The controller of a gyroscope rig stands upright on the left end of its slotted frame. Design what carries it. Positions are y (to the rear, from the frame's middle) and z (up from the bench).

- Frame slots for M4 nuts run level at z = 20 and z = 200, and upright at y = 90.
- The board is 120 x 105 mm, centred at (34, 105). It stands 6 mm off on M3 standoffs with 6 mm studs, spaced 112 x 97 mm.
- A 4 mm lead comes from inside the frame at (46, 172). It must pass with its plug on, 14.8 x 5.7 mm, without chafing. A rubber edge strip takes 1 mm all round.
- The stop button's lead needs a clip on the outside at (90, 45), held by an M4 screw.
- Students plug and unplug leads by hand.
- Five a year.

The board needs a flat, stiff backing tied to the frame on several sides, because hands push on its plugs. A 3 mm sheet of 5052-H32, 132 x 176 mm, does this without bends. It is laser-cut, drilled, tapped and anodised black.

Five M4 screws hold it: two in the bottom slot, two in the rear post and one at the top. The sheet ends at z = 188, and a 10 mm wide ear reaches the upper slot at (44, 200). The screw at (90, 45) also holds the stop lead's clip, which saves a fixing.

The standoffs screw into M3 threads in the sheet. Their 6 mm studs come out 3 mm behind it. The two rear ones lie at y = 90, where they dip into the post's slot instead of hitting metal.

The lead's window is 32 x 16 mm with 4 mm corners. Inside the rubber strip 30 x 14 mm remains, so the plug passes easily and the strip follows the corners.

The model, in FreeCAD:

```python
"""Panel, drawn flat: x here is the brief's y, and y here is its z, from the same zeros. The outer face lies on z = 0, and the frame touches the face at z = 3."""

import FreeCAD as App
import Part
from FreeCAD import Vector

M3, M4, M5, M8 = 3, 4, 5, 8
CLEAR = {M3: 3.4, M4: 4.5, M5: 5.5, M8: 8.4}
SHEET = 3
PROFILE, BAY = 20, 200
OUTSIDE = BAY / 2
SLOT_LINE = OUTSIDE - PROFILE / 2
MAT_THICK = 10
AXIS_HEIGHT = MAT_THICK + OUTSIDE
DRIVER_PLUG_Y = 46
DRIVER_LEAD_Z = 62
PANEL_FRONT, PANEL_BOTTOM, PANEL_TOP = -32, 12, 188
PANEL_EAR, EAR_WIDTH = (44, AXIS_HEIGHT + SLOT_LINE), 10
STOP_CLIP_SCREW = (SLOT_LINE, 45)  # it also holds the clip of the stop button's lead, which stays outside the panel
PANEL_SCREWS = [PANEL_EAR, (SLOT_LINE, 166), (60, MAT_THICK + PROFILE / 2), (-20, MAT_THICK + PROFILE / 2), STOP_CLIP_SCREW]
CONTROLLER_HOLES = (112, 97)
CONTROLLER_AT = (34, 105)
LEAD_WINDOW, LEAD_WINDOW_CORNER = (32, 16), 4  # the left driver's lead passes with its plug on: JST XH, five poles, 14.8 x 5.7
LEAD_WINDOW_AT = (DRIVER_PLUG_Y, AXIS_HEIGHT + DRIVER_LEAD_Z)


def grid(across, along, x=0, y=0):
    return [(x + sx * across / 2, y + sy * along / 2) for sx in (-1, 1) for sy in (-1, 1)]


CONTROLLER_POSTS = grid(*CONTROLLER_HOLES, *CONTROLLER_AT)


def rounded_plate(x, y, width, height, corner):
    plate = Part.makeBox(width, height, SHEET, Vector(x, y, 0))
    upright = [e for e in plate.Edges if e.BoundBox.ZLength > SHEET / 2]
    return plate.makeFillet(corner, upright)


def lead_window():
    x, y = LEAD_WINDOW_AT
    width, height = LEAD_WINDOW
    return rounded_plate(x - width / 2, y - height / 2, width, height, LEAD_WINDOW_CORNER)


def ear():
    x, y = PANEL_EAR
    r = EAR_WIDTH / 2
    low_left, low_right = Vector(x - r, PANEL_TOP, 0), Vector(x + r, PANEL_TOP, 0)
    left, right = Vector(x - r, y, 0), Vector(x + r, y, 0)
    outline = Part.Wire([
        Part.makeLine(low_left, low_right),
        Part.makeLine(low_right, right),
        Part.Arc(right, Vector(x, y + r, 0), left).toShape(),
        Part.makeLine(left, low_left),
    ])
    return Part.Face(outline).extrude(Vector(0, 0, SHEET))


def hole(at, radius):
    return Part.makeCylinder(radius, SHEET, Vector(at[0], at[1], 0))


panel = rounded_plate(PANEL_FRONT, PANEL_BOTTOM, OUTSIDE - PANEL_FRONT, PANEL_TOP - PANEL_BOTTOM, 4)
panel = panel.fuse(ear()).removeSplitter()
ear_roots = [
    e for e in panel.Edges
    if e.BoundBox.ZLength > SHEET / 2
    and abs(e.CenterOfMass.y - PANEL_TOP) < 0.01
    and abs(e.CenterOfMass.x - PANEL_EAR[0]) < EAR_WIDTH
]
panel = panel.makeFillet(SHEET, ear_roots)

holes = [hole(at, CLEAR[M4] / 2) for at in PANEL_SCREWS]
holes += [hole(at, M3 / 2) for at in CONTROLLER_POSTS]
panel = panel.cut(holes + [lead_window()])

result = panel
Part.show(result)
```
